Four blocks carry the two cross shafts of a pallet lift, which rock 22 degrees each way. We build 4,000 a year. Heights are from the shaft's axis, sideways distances from the vehicle's centre plane.

The bearing is a GE 40 spherical plain bearing. Its 62 mm outer ring lies at 198 to 220 mm, and its 53 mm ball, with the inner ring, reaches from 195 to 223 mm. The blocks must keep the shaft from wandering sideways but leave the outer ring 0.5 mm of float. A bell crank ends at 195 mm, and the frame's rail begins at 226 mm. A rod passes overhead, down to 55 mm.

The seat is a steel pad 54 mm below the axis, centred at 210.5 mm. It has M10 threads 54 mm ahead and behind, and a 12 mm pin in the middle that stands 10 mm up. The worst block takes about 8 kN, mostly level and along the vehicle.

There are 31 mm between bell crank and rail, so the block is a plate on edge: 25 mm S355, laser-cut to outline with 1 mm left on the sole, and with only the sole, seat and holes machined. Left as cut, a sole 0.3 mm out of square across the plate would move the bearing 0.3 / 25 × 54 = 0.65 mm sideways, more than its float.

The seat is 62.03 mm in diameter, a free fit, and 22.5 mm deep for the 22 mm ring. That leaves the 0.5 mm of float. The last 2.5 mm is a shoulder on the outer side. With one block at each end, the two shoulders hold the shaft between them. The shoulder's hole is 54 mm, because the 53 mm ball bulges past the ring.

The wall round the bearing is about 9 mm, and the top stands 40 mm above the axis, clear of the rod.

Two feet, 20 mm high, take M10 screws. The level load goes into the pin, not the screws: 8,000 N / 113 mm² = 71 MPa in shear. Its blind hole, 12.1 mm wide and 11 mm deep, slips over by hand.

The part in build123d (millimetres):

```python
"""Bearing block, drawn lying on its outer face.

x runs along the vehicle, y up from the shaft's axis, and z from the outer face, 223 mm from the centre plane, inward.
BASE_Z, FLOOR_Z, BLOCK_Z and SHAFT_Z are heights above the ground."""

from build123d import *

SIDES = (1, -1)  # the two feet
CLEAR = {3: 3.4, 4: 4.5, 5: 5.5, 6: 6.6, 8: 9, 10: 11}  # ISO 273 medium
LEAD_IN = 0.5
SHEAR_PIN_D = 12
SHEAR_PIN_L = 20
SHEAR_HOLE = (SHEAR_PIN_D + 0.1, SHEAR_PIN_L / 2 + 1)  # drill, depth
FRAME_T, BASE_Z = 6, 25
FLOOR_Z = BASE_Z + FRAME_T
SHAFT_Z = 95
BEARING_D = 62
BEARING_BALL_D = 53
BEARING_OUTER_W = 22
BEARING_SEAT_D, END_PLAY = BEARING_D + 0.03, 0.5  # G7: the outer rings float, so far on each side
BLOCK_T = 25
BLOCK_L = 128
BLOCK_R = 40
BLOCK_FOOT_H = 20
BLOCK_SCREW_Y = 54
BEARING_SEAT_DEPTH = BEARING_OUTER_W + END_PLAY
PAD_T = 10
BLOCK_Z = FLOOR_Z + PAD_T


def outline(*corners, mode=Mode.ADD):
    """Draws a polygon in the open sketch; a corner (x, y, r) is rounded."""
    with BuildSketch(mode=Mode.PRIVATE) as shape:
        points = [c[:2] for c in corners]
        area = sum(a[0] * b[1] - a[1] * b[0] for a, b in zip(points, points[1:] + points[:1]))
        Polygon(*(points if area > 0 else points[::-1]), align=None)
        for x, y, r in (c for c in corners if len(c) == 3 and c[2]):
            fillet(shape.vertices().sort_by_distance((x, y, 0))[0], r)
    add(shape.sketch, mode=mode)


def rounds(points, d, z0, z1, mode=Mode.ADD):
    with Locations(*[(x, y, (z0 + z1) / 2) for x, y in points]):
        Cylinder(d / 2, abs(z1 - z0), mode=mode)


def holes(points, d, z0, z1):
    rounds(points, d, z0, z1, Mode.SUBTRACT)


def holes_at(places, d, depth):
    """Holes that go down from each place."""
    with Locations(*[place * Pos(0, 0, -depth / 2) for place in places]):
        Cylinder(d / 2, depth, mode=Mode.SUBTRACT)


def blind_hole(place, d, depth):
    """A hole that goes down from the place and ends in the drill's point."""
    holes_at([place], d, depth)
    with Locations(place * Pos(0, 0, -depth - 0.15 * d)):
        Cone(0, d / 2, 0.3 * d, mode=Mode.SUBTRACT)


def sunk_holes(points, d, z0, z1, mouth=None):
    """Holes with a 90 degree countersink at z1: a lead-in, unless the mouth's diameter is given."""
    depth = (mouth - d) / 2 if mouth else LEAD_IN
    holes(points, d, z0, z1)
    with Locations(*[(x, y, z1 - depth / 2) for x, y in points]):
        Cone(d / 2, d / 2 + depth, depth, mode=Mode.SUBTRACT)


def circles(points, d, mode=Mode.SUBTRACT):
    with Locations(*points):
        Circle(d / 2, mode=mode)


sole = BLOCK_Z - SHAFT_Z
with BuildPart() as housing:
    with BuildSketch():
        half = [(BLOCK_L / 2, sole), (BLOCK_L / 2, sole + BLOCK_FOOT_H), (BLOCK_R + 0.5, sole + BLOCK_FOOT_H, 4), (BLOCK_R + 0.5, BLOCK_R, BLOCK_R)]
        outline(*half, *[(-p[0], *p[1:]) for p in half[::-1]])
        circles([(0, 0)], BEARING_BALL_D + 1)
    extrude(amount=BLOCK_T)
    sunk_holes([(0, 0)], BEARING_SEAT_D, BLOCK_T - BEARING_SEAT_DEPTH, BLOCK_T)
    holes_at([Pos(s * BLOCK_SCREW_Y, sole, BLOCK_T / 2) * Rot(90, 0, 0) for s in SIDES], CLEAR[10], BLOCK_FOOT_H)
    blind_hole(Pos(0, sole, BLOCK_T / 2) * Rot(90, 0, 0), *SHEAR_HOLE)

result = housing.part
```
